- Holds a pulley's hub on its drive shaft, clamped by one central M4 screw.
- Datum: the hub's outer face.
- The hub's bore is 10 across, with a keyway 3 wide that reaches 6.4 from the axis and is open at the face; the shaft's tip lies 0.5 below the face, with an M4 thread on its axis.
- The screw is tightened to 1.8 N m, which gives about 2.2 kN.
- A fixed plate stands 4.5 outside the face, and the hub turns past it; nothing may touch.
- Three screw heads, 7.6 across, stand round the hub on a 29 circle.
- Runs in silty fresh water. The shop needs 24 a year.

With 4.5 mm to the plate, a 4 mm cap head on top of a washer will not fit. A sunk head leaves the most room. An M4 countersink is 2.3 mm deep, so a 2 mm disc could not hold it. At 3.5 mm, 1.2 mm of plain hole remains below the cone and 1 mm of air outside.

A diameter of 16 mm gives a bearing ring from 10 to 15.4 mm, about 103 mm² after the keyway's 4 mm² is taken off. The screw's 2.2 kN presses on it with about 21 MPa. The disc also stays well inside the ring of screw heads.

It is turned from 316 bar, drilled and countersunk. The clamping face is cut in a second chucking.

The model, in FreeCAD:

```python
"""Hub washer."""

import FreeCAD as App
import Part
from FreeCAD import Vector

CLEARANCE = {3: 3.4, 4: 4.5, 5: 5.5, 6: 6.6, 8: 9}
HUB_WASHER_D, HUB_WASHER_T = 16, 3.5  # stiff enough for the screw's 2.2 kN, at 1.8 N m


def sunk(m, z0, z1):
    """For a countersunk screw ISO 10642."""
    d, sink = CLEARANCE[m], round(2.24 * m + 0.1, 1)
    return [(d, z0), (d, z1 - (sink - d) / 2), (sink, z1)]


def half_section(outside, bore):
    """The section of a turned piece from its (diameter, z) rows, both in rising z."""
    points = [Vector(d / 2, 0, z) for d, z in [*outside, *bore[::-1]]]
    return Part.Face(Part.makePolygon(points + points[:1]))


def barrel(d, z0, z1, edge=0.5):
    """Rows of a cylinder with both edges broken."""
    return [(d - 2 * edge, z0), (d, z0 + edge), (d, z1 - edge), (d - 2 * edge, z1)]


HUB_WASHER_OUTSIDE, HUB_WASHER_HOLE = barrel(HUB_WASHER_D, 0, HUB_WASHER_T, 0.3), sunk(4, 0, HUB_WASHER_T)

washer = half_section(HUB_WASHER_OUTSIDE, HUB_WASHER_HOLE).revolve(Vector(0, 0, 0), Vector(0, 0, 1), 360)

result = washer
Part.show(result)
```
